Design the piston for a 16 mm air cylinder, single acting, 8 bar at most. Datum is its underside, Z in the direction of the push.

It carries a bought lip seal, 16 × 10 × 2.55. It drives a steel yoke whose 6 mm rod passes through it. The yoke's shoulder, 8.95 across, sits at z 6, and a circlip holds the piston from below. The rod has its own 4.5 × 1 O-ring in a 4.5 mm groove, which enters from above. The yoke runs in its own bearing, so the piston must not force it sideways.

A return spring, 15.2 outside and 13 inside, stands on the piston. Its seat should be at z 4.8. At the end of the 7 mm stroke the piston meets a bronze nose, 12.4 outside and 10 inside. At rest it stands on a rim from 12 to 14.4 across. Yearly need is 1,500, in oil mist at up to 65 °C.

Thrust is 0.8 × 201 = 161 N. It passes to the yoke over a ring of about 23 mm², at 7 MPa, so aluminium is ample and keeps the moving mass low. The piston is turned, with collar, seal groove and bore in one chucking.

The outside is 15.8 mm, so only the seal touches the cylinder. The groove is 3 mm wide and 10 mm at its floor, between two 0.9 mm lands. The upper land ends at z 4.8 and seats the spring.

A 12.4 mm collar rises to z 6. It centres the spring with 0.3 mm a side and lands squarely on the bronze nose. The 6.1 mm bore lets the piston float on the rod. The rod's O-ring bridges that play, with (1 - 0.8) / 1 = 20% squeeze. A 30 degree mouth at the top leads the O-ring in without cutting it.

CAD program (build123d, mm):

```python
"""Piston. The collar centres the spring, and meets the bronze nose at the end of the stroke."""

import math
from build123d import *

EDGE = 0.5
BREAK = 0.2
RAMP = 20  # degrees, unless a lead-in names its own angle, as the bore's mouth does
BORE_D = 16
PISTON_D, PISTON_H, LAND, COLLAR_D = BORE_D - 0.2, 6, 0.9, 12.4
SEAL_ID = 10
SEAL_GROOVE_W = 3
ROD_D = 6
PISTON_BORE, PISTON_MOUTH = ROD_D + 0.1, 30  # the piston floats on the rod; degrees of lead-in for the rod's O-ring
FLANGE_H = SEAL_GROOVE_W + 2 * LAND


def ramp_length(step, angle=RAMP):
    """Length of a lead-in that changes the radius by step."""
    return step / math.tan(math.radians(angle))


def turned(outline):
    """A solid of revolution about Z from (radius, z) corners."""
    with BuildPart(mode=Mode.PRIVATE) as solid:
        with BuildSketch(Plane.XZ):
            Polygon(*outline, align=None)
        revolve(axis=Axis.Z)
    return solid.part


rim, collar, bore = PISTON_D / 2, COLLAR_D / 2, PISTON_BORE / 2
with BuildPart() as piston:
    add(turned([(bore, 0), (rim - BREAK, 0), (rim, BREAK), (rim, LAND), (SEAL_ID / 2, LAND), (SEAL_ID / 2, FLANGE_H - LAND),
                (rim, FLANGE_H - LAND), (rim, FLANGE_H - BREAK), (rim - BREAK, FLANGE_H), (collar, FLANGE_H),
                (collar, PISTON_H - BREAK), (collar - BREAK, PISTON_H), (bore + EDGE, PISTON_H), (bore, PISTON_H - ramp_length(EDGE, PISTON_MOUTH))]))

result = piston.part
```
